A roughness tester's 0.2 kg traverse unit stands on the work on two feet, and this part is the front one: it must sit on flat faces and along shafts from 20 mm diameter without marking them, and close the unit's front end. Measured from the work and the unit's middle, a pick-up 9 mm in diameter passes through at a height of 6.8 mm and, when fully out, must be stopped at 0.4 mm down and 2.1 mm up to protect its leaf spring. Behind lie a frame with M2 threads at (±7.8, 19.5) mm and a sleeve 22.7 mm wide, from 0.8 to 26.4 mm high, whose end it has to cover and clamp; the unit may be 26 mm wide and 30 mm high, and 3,000 are built a year.

Flat and round work need different seats, so between two flat feet lies a vee 6 mm wide with 15° flanks. A 20 mm shaft touches the flanks 10 × sin 15° = 2.6 mm either side of the middle and rises 0.45 mm, which leaves 0.35 mm to the sleeve. Above 23 mm a shaft rests on the vee's blunt edges; whether they mark it is to be tested.

The pick-up's opening is a slot 10 mm wide, from 1.9 to 13.4 mm high. Its ends are the stops: 0.4 mm below the pick-up and 2.1 mm above. 

I mill the plate from brass, 3.5 mm thick, and nickel-plate it. At 23 × 26.7 mm it covers the sleeve's end all round. The edges on both faces are chamfered 0.3 mm so that they don't scratch the work. Only the two countersunk M2 screws line the plate up, so its squareness to the rear foot has to be checked.

CAD program (FreeCAD, mm):

```python
"""Front plate."""

import math

import FreeCAD as App
import Part
from FreeCAD import Vector

SIDES = (-1, 1)


def tan(degrees):
    return math.tan(math.radians(degrees))


DRIVE_W = 23
DRIVE_H = 26.7
END_T = 3.5
CASE_R = 3
END_SCREWS, END_CLEAR, END_SINK, END_EDGE = [(side * 7.8, 19.5) for side in SIDES], 2.2, 4.5, 0.3
ARCH_W, ARCH_SILL, ARCH_TOP = 10, 1.9, 13.4
VEE_W, VEE_SLOPE, VEE_R = 6, 15, 7  # seats on shafts from 16 across, which then clear the case


def rounded_face(corners):
    """A face in the YZ plane from (y, z, radius) corners; radius 0 stays sharp."""
    points = [Vector(0, y, z) for y, z, radius in corners]
    arcs = []
    ends = []
    for i, (y, z, radius) in enumerate(corners):
        point = points[i]
        if radius == 0:
            arcs.append(None)
            ends.append((point, point))
            continue
        back = (points[i - 1] - point).normalize()
        ahead = (points[(i + 1) % len(points)] - point).normalize()
        inward = (back + ahead).normalize()
        half = back.getAngle(ahead) / 2
        length = radius / math.tan(half)
        start, end = point + back * length, point + ahead * length
        middle = point + inward * (radius / math.sin(half) - radius)
        arcs.append(Part.Arc(start, middle, end).toShape())
        ends.append((start, end))

    edges = []
    for i, arc in enumerate(arcs):
        if arc:
            edges.append(arc)
        edges.append(Part.LineSegment(ends[i][1], ends[(i + 1) % len(ends)][0]).toShape())
    return Part.Face(Part.Wire(edges))


def arch_face():
    r = ARCH_W / 2
    low, high = ARCH_SILL + r, ARCH_TOP - r
    return Part.Face(Part.Wire([
        Part.LineSegment(Vector(0, r, low), Vector(0, r, high)).toShape(),
        Part.Arc(Vector(0, r, high), Vector(0, 0, ARCH_TOP), Vector(0, -r, high)).toShape(),
        Part.LineSegment(Vector(0, -r, high), Vector(0, -r, low)).toShape(),
        Part.Arc(Vector(0, -r, low), Vector(0, 0, ARCH_SILL), Vector(0, r, low)).toShape(),
    ]))


def end_outline(arched):
    """An end plate's outline; the vee between its feet rests on round work."""
    outline = rounded_face([
        (-DRIVE_W / 2, 0, 0.8),
        (-VEE_W / 2, 0, 0),
        (0, VEE_W / 2 * tan(VEE_SLOPE), VEE_R),
        (VEE_W / 2, 0, 0),
        (DRIVE_W / 2, 0, 0.8),
        (DRIVE_W / 2, DRIVE_H, CASE_R + 0.3),
        (-DRIVE_W / 2, DRIVE_H, CASE_R + 0.3),
    ])
    if arched:
        outline = outline.cut(arch_face())
    return outline


arched = True

plate = end_outline(arched).extrude(Vector(END_T, 0, 0))
plate = plate.makeChamfer(END_EDGE, [e for e in plate.Edges if e.BoundBox.XLength < END_T / 2])
for y, z in END_SCREWS:
    place, along = Vector(0, y, z), Vector(1, 0, 0)
    plate = plate.cut(Part.makeCylinder(END_CLEAR / 2, END_T, place, along))
    plate = plate.cut(Part.makeCone(END_SINK / 2, 0, END_SINK / 2, place, along))

result = plate
Part.show(result)
```
